The vertical arm of our measuring machine carries the touch probe. Design its main body, 1,036 mm long, with a foot and a cap plugged into its ends.

Heights are from its lower end. A steel guide rail, 15 mm wide and 870 mm long, goes on the rear face, 25 mm behind the ram's axis, with its middle at 493 mm and M3 screws every 40 mm; it needs a straight edge to lie against. Stop blocks are screwed to the rear at 21 and 957 mm. Drive belt clamps go on the right side at 63 and 979 mm. A steel tape scale, 8 mm wide and 560 mm long, is glued to the same side, 17 mm behind the axis, with its middle at 470 mm. Inside run two thin cables and a steel bar, 30 x 6 mm, on the front wall.

Fully lowered, the stylus's tip hangs 729 mm below the lower of two guide blocks, 285 mm apart. A 0.1 N touch may move it by 1 µm. The ram passes an opening that reaches 30 mm forward, 30 mm left and 44 mm right of its axis. Keep it light. 200 a year.

Stiffness for little weight, a constant section and room for cables inside all point to a tube. It is an aluminium extrusion, 50 mm square, weighing about 2.66 kg. Its second moment is some 307,000 mm⁴ in the weaker direction, so its bending under the touch moves the tip by at most 0.1 x 729² x (729 + 285) / (3 x 69,000 x 307,000) = 0.85 µm.

The walls differ by what they hold. The rear one is 7 mm thick, for the M3 threads of the rail and the M5 threads of the stops. The sides are 5 mm, for the M4 threads of the belt clamps. The front is 4.5 mm and only takes countersunk and clearance holes. The front corners are chamfered by 4 mm.

An extruded face isn't flat enough for a guide. The profile has stock on two faces, and the seats of rail and scale are milled. A shoulder, 5 mm wide and 2 mm high, is left along the rail's seat as its straight edge. The tube is anodised black. A 6 mm hole low in the rear wall lets the probe's lead out.

CAD program (build123d, mm):

```python
"""Ram. Its lower end lies at z = 7, since z = 0 is the underside of the foot's flange; x runs to the right and y to the rear."""

import math
from build123d import *

X = Vector(1, 0, 0)
Y = Vector(0, 1, 0)
CUT = Mode.SUBTRACT
STANDING = (Align.CENTER, Align.CENTER, Align.MIN)
CLEAR = {3: 3.4, 4: 4.5, 5: 5.5, 6: 6.6, 8: 9, 10: 11, 12: 13.5}  # clearance holes
Z_TRAVEL = 500
OVERRUN = 3  # from the end of the measuring range to the buffer
Z_AHEAD = 60
Z_TO_TABLE = 14  # below the measuring range, until the shortest stylus touches the table
Z_RANGE = (Z_AHEAD - Z_TRAVEL - Z_TO_TABLE - OVERRUN, Z_AHEAD + OVERRUN)
SEAT_Z = 1325
GUIDE_15 = dict(w=15, h=15, waist=11, pitch=60, screw=4, hole=4.5, head=7.5, sink=5.3, top=28, gap=4.3, wide=34, long=61.4, steel=39.4, bx=26, by=26, deep=5)
GUIDE_MINI = dict(w=15, h=10, waist=12.6, pitch=40, screw=3, hole=3.5, head=6, sink=4.5, top=16, gap=4, wide=32, long=58.8, steel=43.4, bx=25, by=25, deep=4)
Z_RAIL_Z = 500
Z_RAIL_L = 870
RIDE = GUIDE_15["top"]  # underside of saddle and carriage above their rails' seats
FINE = dict(pitch=2, wide=10, back=0.376, land=0.254, tooth=(0.35, 0.62, 0.7), groove=(1.0, 1.4, 0.8))  # GT2 belt
COARSE = dict(pitch=5, wide=16, back=0.58, land=0.42, tooth=(0.888, 1.325, 1.2), groove=(1.9, 3.4, 1.95))  # T5 belt
MOTOR_TEETH = 20
WHEEL_TEETH = 160
PULLEY_TEETH = 16
MOTOR_R, WHEEL_R, PULLEY_R = (n * p["pitch"] / math.tau for n, p in ((MOTOR_TEETH, FINE), (WHEEL_TEETH, FINE), (PULLEY_TEETH, COARSE)))
BELT_Z = 44
ROLLER_R = 15
CLAMP_T = 8
CLAMP_HOLES = (34, 26)
BUFFER_L = 15
SADDLE_TOP = 97
BRIDGE_Z = SEAT_Z + SADDLE_TOP
BEAM_H = 112
CARRIAGE_Z = BRIDGE_Z + BEAM_H + RIDE
FACE_Z = (-125, 243)
Z_SHAFT_AT = (64, 148)
RAM_Z, RAM_W, RAM_L, RAM_CHAMFER, RAM_WALLS, RAM_FLANGE = 1322, 50, 1036, 4, (5, 4.5, 7), 7
RAM_SHOULDER = (5, 2)  # datum edge of the rail
RAM_BAR_SCREW_Z = 813
RAM_SCREWS, RAM_SCREW_Z, RAM_CAP_SCREW, SHANK_SCREW_Z = (-8.5, 5.5), 31, 8, 14
RAM_STOP = (76, 28, 18)
RAM_STOP_SCREWS = 28
LEAD_SLOT = (9, 16)  # way for the probe's lead
FACE_Y = RAM_W / 2 + GUIDE_MINI["top"]
Z_BELT_Y = FACE_Y - BELT_Z
RAM_RISE = CARRIAGE_Z - RAM_Z
RAM_STOPS = (FACE_Z[0] - BUFFER_L - Z_RANGE[1] + RAM_RISE - RAM_STOP[2] / 2, FACE_Z[1] + BUFFER_L - Z_RANGE[0] + RAM_RISE + RAM_STOP[2] / 2)
Z_BELT_X = RAM_W / 2 + CLAMP_T - COARSE["back"]
WRAP_R = ROLLER_R + COARSE["back"]
ROLLER_X, ROLLER_Z = Z_BELT_X + WRAP_R, PULLEY_R + WRAP_R
WRAP_L = (PULLEY_R + WRAP_R) * math.pi / 2 + Z_SHAFT_AT[0] - ROLLER_X
Z_CLAMP_TEETH = (70, 126)  # from the pulley to the middle of each clamp
Z_CLAMPS = [Z_SHAFT_AT[1] + RAM_RISE + s * (ROLLER_Z + n * COARSE["pitch"] - WRAP_L) for s, n in zip((-1, 1), Z_CLAMP_TEETH)]


def about(size, middle=0):
    return middle - size / 2, middle + size / 2


def row(pitch, count):
    return [pitch * (k - (count - 1) / 2) for k in range(count)]


def grid(dx, dy, nx=2, ny=2, at=(0, 0)):
    return [(at[0] + x, at[1] + y) for x in row(dx, nx) for y in row(dy, ny)]


def rail_holes(guide, length):
    return row(guide["pitch"], int((length - 14) // guide["pitch"]) + 1)


def block(x, y, z, mode=Mode.ADD):
    """A box between these limits."""
    with Locations(tuple(sum(span) / 2 for span in (x, y, z))):
        Box(*(abs(b - a) for a, b in (x, y, z)), mode=mode)


def pegs(points, way, d, length, mode=Mode.ADD):
    """A cylinder that starts at each point."""
    with Locations(*(Plane(p, z_dir=way) for p in points)):
        Cylinder(d / 2, length, align=STANDING, mode=mode)


def holes(points, way, d, depth, sink_d=0, sink=0):
    """A hole from each point, counterbored if a size is given."""
    pegs(points, way, d, depth, CUT)
    if sink_d:
        pegs(points, way, sink_d, sink, CUT)


def outline(points, plane=Plane.XY, inset=0):
    """A sketch through corners (u, v), or (u, v, radius) where they are rounded."""
    with BuildSketch() as sketch:
        with BuildLine():
            Polyline(*(p[:2] for p in points), close=True)
        make_face()
        for p in points:
            if len(p) > 2:
                fillet(sketch.vertices().sort_by_distance((*p[:2], 0))[0], p[2])
        if inset:
            offset(amount=-inset, kind=Kind.INTERSECTION)
    face = sketch.face()
    return plane * (face if face.normal_at().Z > 0 else -face)


def prism(points, plane, length, mode=Mode.ADD, inset=0):
    extrude(outline(points, plane, inset), length, dir=plane.z_dir, mode=mode)


RAM_TOP = RAM_L + 2 * RAM_FLANGE


def ram_section():
    """Outline and hollow of the extrusion, in x and y."""
    h, c, (side, front, rear) = RAM_W / 2, RAM_CHAMFER, RAM_WALLS
    a, b, d = h - side, front - h, h - rear
    return ([(c - h, -h), (h - c, -h), (h, c - h), (h, h - 1), (h - 1, h), (1 - h, h), (-h, h - 1), (-h, c - h)],
            [(1 - a, b), (a - 1, b), (a, b + 1), (a, d - 1), (a - 1, d), (1 - a, d), (-a, d - 1), (-a, b + 1)])


RAM_SCREW_AT = [(y, RAM_SCREW_Z) for y in RAM_SCREWS] + [(y, RAM_TOP - RAM_FLANGE - RAM_CAP_SCREW) for y in RAM_SCREWS]
RAM_CLAMP_HOLES = [p for z in Z_CLAMPS for p in grid(CLAMP_HOLES[1], CLAMP_HOLES[0], at=(Z_BELT_Y, z))]
RAM_SHOULDER_X = (-GUIDE_MINI["w"] / 2 - RAM_SHOULDER[0], -GUIDE_MINI["w"] / 2)
LEAD_EXIT_Z = RAM_FLANGE + 5

outside, hollow = ram_section()
h, start = RAM_W / 2, Plane.XY.offset(RAM_FLANGE)
with BuildPart() as part:
    prism(outside, start, RAM_L)
    prism(hollow, start, RAM_L, CUT)
    block(RAM_SHOULDER_X, (h, h + RAM_SHOULDER[1]), about(Z_RAIL_L, Z_RAIL_Z))
    holes([(0, h, Z_RAIL_Z + z) for z in rail_holes(GUIDE_MINI, Z_RAIL_L)], -Y, 3, RAM_WALLS[2])
    holes([(x, h, z) for x in about(RAM_STOP_SCREWS) for z in RAM_STOPS], -Y, 5, RAM_WALLS[2])
    holes([(sum(LEAD_SLOT) / 2, h, LEAD_EXIT_Z)], -Y, 6, RAM_WALLS[2])
    holes([(h, y, z) for y, z in RAM_CLAMP_HOLES], -X, 4, RAM_WALLS[0])
    holes([(0, -h, SHANK_SCREW_Z)], Y, CLEAR[5], RAM_WALLS[1])
    with Locations(*(Plane((-h, y, z), z_dir=-X) for y, z in RAM_SCREW_AT)):
        CounterSinkHole(CLEAR[3] / 2, 3.7, RAM_WALLS[0], 90)
    with Locations(Plane((0, -h, RAM_BAR_SCREW_Z), z_dir=-Y)):
        CounterSinkHole(CLEAR[4] / 2, 4.8, RAM_WALLS[1], 90)

result = part.part
```
